- Holds down six upright servos in a desk robot's body, stops their cranks and guides the leads to the head.
- Datum: body axis, and height 0 at the servos' tops. At bearings -30°, 90° and 210°, u runs outward and v across.
- Each pair of servos fills u 46.2 to 69.2, v ±20; its feet are gripped from 25 to 34 below.
- Each servo has a screw hole in its outer face at v ±18, 2 below the top, for 2 mm tapping screws.
- Six posts end at height 0 at u 57, v ±25, with pilots for 2.6 mm screws.
- Cranks turn on shafts at v ±10, 9.5 below, in the plane u 41.2 to 43.2. Their flanks must meet a stop 4.55 from the pair's middle, at 81°.
- Leads rise in a bundle through the middle, about 22 across; one flat lead runs in from each pair.
- Load: 0.52 N m from each servo at stall; 14.5 N shared by all when the robot is lifted by its head. 10,000 a year.

The three pairs are tied together by one plate with three arms, moulded in PC. It is 2 mm thick and lies flat on servos and posts, so six screws clamp everything.

A stalled servo tries to rock sideways with 0.52 / 0.0275 = 19 N at its top screw. A 5 mm skirt behind each pair takes that screw. Its holes are open downward, so the mould needs no slide. Small side skirts stand 0.25 mm off the cases.

Between each two cranks the plate narrows to a tongue 9.1 mm wide, whose edges are the stops. In the middle, a ring 6 mm high with a 24 mm bore keeps the leads away from the cranks. The arms are 7.5 mm wide to suit a cable tie, and a 4 mm rib stiffens each.

The part in build123d (millimetres):

```python
"""Servo cap. Three arms that hold the neck servos down and stop their cranks, round a ring that guides the cables."""

import math
from build123d import *

PLATE = 2  # inner mouldings
DRAFT = 1
FINE_DRAFT = 0.6  # ribs, bosses and bores
CLEAR = {2: 2.3, 2.5: 2.8, 2.6: 2.9, 3: 3.4}
CRUSH_HIGH = 0.25
TIE_SPAN = 7.5
SERVO_WIDE = 20
SERVO_DEEP = 23
SERVO_NOSE = 9.5
HORN_HIGH = 3
SERVO_HOLES = [(s * 8, y) for y in (7.5, -22.5) for s in (-1, 1)]  # 16 x 30
PAIRS = (-30, 90, 210)
LEGS = [(pair, side) for pair in PAIRS for side in (-1, 1)]
SHAFT_V = SERVO_WIDE / 2
LOWER_U = 36.7
CRANK_THICK = 2
CRANK_STOP = 9.1  # width of the cap between two cranks, which stops them at 81 degrees, short of dead centre
BALL_STAND = 4.5
HORN_U = LOWER_U + BALL_STAND + CRANK_THICK
POCKET_U = HORN_U + HORN_HIGH + SERVO_DEEP / 2
POCKET = (SERVO_DEEP + 2 * CRUSH_HIGH, 2 * SERVO_WIDE + 2 * CRUSH_HIGH)
POCKET_WALL = 1.6
SKIRT = 5
SKIRT_THICK = 1.8
CAP_RIB = 4
GUIDE_BORE = 24
COLUMN_U = 57
COLUMN_V = 25
X = Vector(1, 0, 0)
Z = Vector(0, 0, 1)
CUT = Mode.SUBTRACT


def tan(degrees):
    return math.tan(math.radians(degrees))


def neck(pair, u, v, z=0):
    """A point in the frame of one pair of legs."""
    return Vector(u, v, z).rotate(Axis.Z, pair)


def peg(at, way, long, d, draft=0.0):
    """A round boss or core that starts with diameter d, and widens by its draft."""
    plane = Plane(at, z_dir=way)
    return Solid.make_cone(d / 2, d / 2 + long * tan(draft), long, plane) if draft else Solid.make_cylinder(d / 2, long, plane)


def slab(at, way, long, size, r=0.0, draft=0.0, across=X):
    """A rectangle with round corners, drawn out along way; it widens by its draft."""
    rims = []
    for rise in (0, long):
        grow = rise * tan(draft)
        rim = Wire.make_rect(size[0] + 2 * grow, size[1] + 2 * grow)
        rims.append(Plane(at, across, way).offset(rise) * (rim.fillet_2d(r + grow, rim.vertices()) if r else rim))
    return Solid.make_loft(rims, ruled=True)


CAP_SCREWS = [neck(pair, COLUMN_U, side * COLUMN_V) for pair, side in LEGS]


def skirt_screws(pair):
    """Where the upper, outer case hole of each servo lies behind the cap's skirt."""
    across, up = SERVO_HOLES[1]
    return [neck(pair, POCKET_U + SERVO_DEEP / 2 + SKIRT_THICK, side * (SHAFT_V + across), up - SERVO_NOSE) for side in (-1, 1)]


box, top = [size + 2 * POCKET_WALL for size in POCKET], PLATE
with BuildPart() as cap:
    with BuildSketch():
        Circle(GUIDE_BORE / 2 + PLATE + 1)
        with PolarLocations(POCKET_U / 2, 3, PAIRS[0]):
            Rectangle(POCKET_U, TIE_SPAN)
        with PolarLocations(POCKET_U, 3, PAIRS[0]):
            RectangleRounded(*box, 1)
        with PolarLocations(HORN_U, 3, PAIRS[0]):
            RectangleRounded(10, CRANK_STOP, 1)
        with PolarLocations(COLUMN_U, 3, PAIRS[0]):
            SlotCenterToCenter(2 * COLUMN_V, 8, rotation=90)
    extrude(amount=PLATE)
    add(peg((0, 0, top), Z, CAP_RIB, GUIDE_BORE + 2 * PLATE, -DRAFT))
    add([slab(neck(pair, POCKET_U / 2 + 10, 0, top), Z, CAP_RIB, (POCKET_U - 4, PLATE - 0.2), 0, -DRAFT, neck(pair, 1, 0)) for pair in PAIRS])
    for pair in PAIRS:  # skirts at the back and sides of each pair; each servo is screwed to the back one
        out = neck(pair, 1, 0)
        add(slab(out * (POCKET_U + (SERVO_DEEP + SKIRT_THICK) / 2), -Z, SKIRT, (SKIRT_THICK, box[1] - 1.6), 0, -FINE_DRAFT, out))
        for at in skirt_screws(pair):
            add([peg(at, -out, SKIRT_THICK, CLEAR[2]), slab(at - out * SKIRT_THICK / 2, -Z, SKIRT, (SKIRT_THICK, CLEAR[2]), 0, DRAFT, out)], mode=CUT)
        add([slab(neck(pair, POCKET_U + u, side * (POCKET[1] + POCKET_WALL) / 2), -Z, SKIRT, (4.5, POCKET_WALL), 0, -DRAFT, out) for side in (-1, 1) for u in (-8, 7)])
    add(peg((0, 0, 0), Z, top + CAP_RIB, GUIDE_BORE, DRAFT), mode=CUT)
    add([peg(p, Z, PLATE, CLEAR[2.6]) for p in CAP_SCREWS], mode=CUT)

result = cap.part
```
